The right wall of a humanoid's torso, which ties pelvis deck, shoulder beam and arm together. Origin: the hip roll axis in height, the torso's zero line fore and aft (x forward).

- Deck edge: M4 at x = -36, 11 and 58, height 77.
- Shoulder beam end: M4 at x = -36, 11 and 52, height 397.
- Equipment tray: M4 at x = -24 and 46, height 223.
- Shoulder drive, inside the torso, at x = 2, height 354: boss 60 mm, six M3 on a 68 circle, 57 N m peak.
- The arm's bracket sweeps past 7 mm outside the wall's inner face.
- Back panel: M3 into the rear edge at x = -52, heights 100, 246 and 378. Chest bar: M3 into the front edge at x = 74, heights 297 and 317.
- Battery strap screws at height 84 must be reached from the side.
- Hung from a hoist, the robot puts 250 N on each wall.
- 20 a year.

Eight screws, a drive and five edge threads all meet in one flat wall, so I mill it from 6061-T6 plate.

The thickness is 6 mm. That stays 1 mm clear of the sweeping bracket and still leaves 1.5 mm beside an M3 thread in the edge. For the same clearance the M4 screws are countersunk and the drive's heads are sunk.

Three windows take out weight and open the torso to a hand. The lowest starts at height 90, just above the battery's strap screws. They leave 12 mm uprights and a 22 mm cross-bar where the tray is screwed on. Hanging loads the two uprights to only 250 / (2 × 12 × 6) = 1.7 MPa, and to 125 / (12 × 6 - 26.5) = 2.7 MPa beside an edge thread, which with its core takes 26.5 mm² out of one upright.

Round the shoulder drive the plate stays whole, apart from a 19 × 60 slot in front. At 57 N m each of the six M3 carries 57 / 0.034 / 6 = 280 N.

The model, in CadQuery:

```python
"""Right side frame. x forward, y up from the roll axis, z outward."""

import cadquery as cq

SHOULDER_RISE = 354  # over the hip roll axis
LEAD_IN = 0.4
PITCH = {2: 0.4, 2.5: 0.45, 3: 0.5, 4: 0.7, 5: 0.8, 6: 1, 8: 1.25}
CLEAR = {2: 2.4, 2.5: 2.9, 3: 3.4, 4: 4.5, 5: 5.5, 6: 6.6, 8: 9}
HEAD = {2: 3.8, 2.5: 4.5, 3: 5.5, 4: 7, 5: 8.5, 6: 10, 8: 13}  # ISO 4762
SUNK = 2.24  # ISO 10642: head over thread diameter
TIE_SCREWS = range(0, 360, 60)


class ARM:
    """An inner-rotor motor behind a flat strain wave set, with a brake. z = 0 is the mounting face, and the output looks up."""

    boss, mount_pcd, mount_screw = 60, 68, 3
    mount_angles = TIE_SCREWS


DECK_Z = 72
DECK_T = 10
FRAME_X, FRAME_T, FRAME_TOP = (-52, 74), 6, 403
SHOULDER_X = 2
BEAM_Z, BEAM_T = 393, 8
FRAME_SCREWS, BEAM_SCREWS = (-36, 11, 58), (-36, 11, 52)
FRAME_WINDOWS = ((90, 146), (154, 214), (236, 308))
PANEL_SCREWS = (100, 246, 378)
TRAY_SCREWS = (-24, 46)
TRAY_SCREW_Z = 223
CHEST_BAR_Z = 307


def block(x0, x1, y0, y1):
    return cq.Workplane("XY").box(x1 - x0, y1 - y0, FRAME_T, centered=False).translate((x0, y0, 0))


def rounded_box(x0, x1, y0, y1, r):
    return block(x0, x1, y0, y1).edges("|Z").fillet(r)


def tapped(x, places, m, depth, inward):
    """Blind threads in an upright edge, with their cores drilled two pitches further."""
    core = round(m - PITCH[m], 2)
    face = cq.Workplane("YZ", origin=(x, 0, FRAME_T / 2)).pushPoints([(y, 0) for y in places])
    thread = face.circle(m / 2).extrude(inward * depth)
    drill = face.circle(core / 2).extrude(inward * (depth + 2 * PITCH[m]))
    return thread.union(drill)


(back, front), shoulder = FRAME_X, (SHOULDER_X, SHOULDER_RISE)

frame = (
    block(back, front, DECK_Z - 3, FRAME_TOP)
    .edges("|Z and <Y").fillet(2)
    .edges("|Z and >X and >Y").fillet(14)
    .edges("|Z and <X and >Y").fillet(4)
)

for low, high in FRAME_WINDOWS:
    frame = frame.cut(rounded_box(back + 12, front - 12, low, high, 9))
frame = frame.cut(rounded_box(front - 29, front - 10, SHOULDER_RISE - 30, SHOULDER_RISE + 30, 8))

# The bore and screw holes that take a drive.
frame = (
    frame.faces(">Z").workplane(origin=(*shoulder, FRAME_T))
    .hole(ARM.boss)
    .faces("<Z").edges(cq.selectors.RadiusNthSelector(-1)).chamfer(LEAD_IN)
    .faces(">Z").workplane(origin=(*shoulder, FRAME_T))
    .polarArray(ARM.mount_pcd / 2, 0, 360, len(ARM.mount_angles))
    .cboreHole(CLEAR[ARM.mount_screw], HEAD[ARM.mount_screw] + 0.5, ARM.mount_screw + 0.2)
)

countersinks = (
    [(x, DECK_Z + DECK_T / 2) for x in FRAME_SCREWS]
    + [(x, BEAM_Z + BEAM_T / 2) for x in BEAM_SCREWS]
    + [(x, TRAY_SCREW_Z) for x in TRAY_SCREWS]
)
frame = (
    frame.faces(">Z").workplane(origin=(0, 0, FRAME_T))
    .pushPoints(countersinks)
    .cskHole(CLEAR[4], SUNK * 4, 90)
)

frame = frame.cut(tapped(back, PANEL_SCREWS, 3, 8, 1))
frame = frame.cut(tapped(front, (CHEST_BAR_Z - 10, CHEST_BAR_Z + 10), 3, 8, -1))

result = frame
```
